Job: the lower friction face of a slipping brake on a motor shaft. One design serves all six joints of a robot, 30,000 pieces a year.

Measure from the top of the ball bearing's inner ring, on which the piece rests. That ring runs from 25 to 28.8 mm diameter; its outer ring stands still. A fixed plate round it has a 31 mm hole and ends at +1.3. The steel brake star lies at +3.3, with a 25.2 mm bore and a 32 mm hub. The shaft is 25 mm across with two flats, 23.4 mm apart, along the whole height.

A spring presses the stack together with up to 860 N. In a hard stop the star slips at up to 4.6 N m, shared between your face and a similar one above. Your piece must turn with the shaft, so that only the star slips. The slip torque must stay steady for years without adjustment.

It's a small keyed ring wanted 30,000 times a year, with a flat rubbing face. Pressing and sintering bronze forms the two flats in the die, with no broaching. It's left dry, since oil in the pores would change the slip torque.

The height is 3.3 mm, from bearing to star. The lower part is 28.4 mm across, so it stands on the inner ring only and passes the plate's hole with 1.3 mm all round. Above it a flange 1.5 mm thick widens to 32 mm to match the star's hub. It clears the fixed plate by 0.5 mm.

The face that the star covers is about 305 mm², so 860 N gives 2.8 MPa. The opening follows the shaft with 0.07 mm of play a side: loose enough to slide on and seat squarely, while the flats still stop it turning.

The model, in CadQuery:

```python
"""Friction collar. Collar and washer are both keyed on the shaft's flats, so that only the star slips.

z = 0 is the top of the fixed plate, 1.3 above the bearing's inner ring.
"""

import cadquery as cq

REAR_BEARING = (25, 37)  # 6805
SHIELD_LIP = 1.3
STAR_Z = 2
FRICTION_R = 16
FRICTION_COLLAR = 1.5
SHAFT_FLATS = 23.4
COLLAR_R, COLLAR_PLAY = 14.2, 0.07


def keyed_opening(play):
    flats = cq.Workplane("XY").box(SHAFT_FLATS + 2 * play, 2 * FRICTION_R, 2 * STAR_Z)
    return (
        cq.Workplane("XY")
        .circle(REAR_BEARING[0] / 2 + play)
        .extrude(STAR_Z, both=True)
        .intersect(flats)
    )


flange = cq.Workplane("XY", origin=(0, 0, STAR_Z)).circle(FRICTION_R).extrude(-FRICTION_COLLAR)
hub = cq.Workplane("XY", origin=(0, 0, STAR_Z)).circle(COLLAR_R).extrude(-(STAR_Z + SHIELD_LIP))
collar = flange.union(hub).cut(keyed_opening(COLLAR_PLAY))

result = collar
```
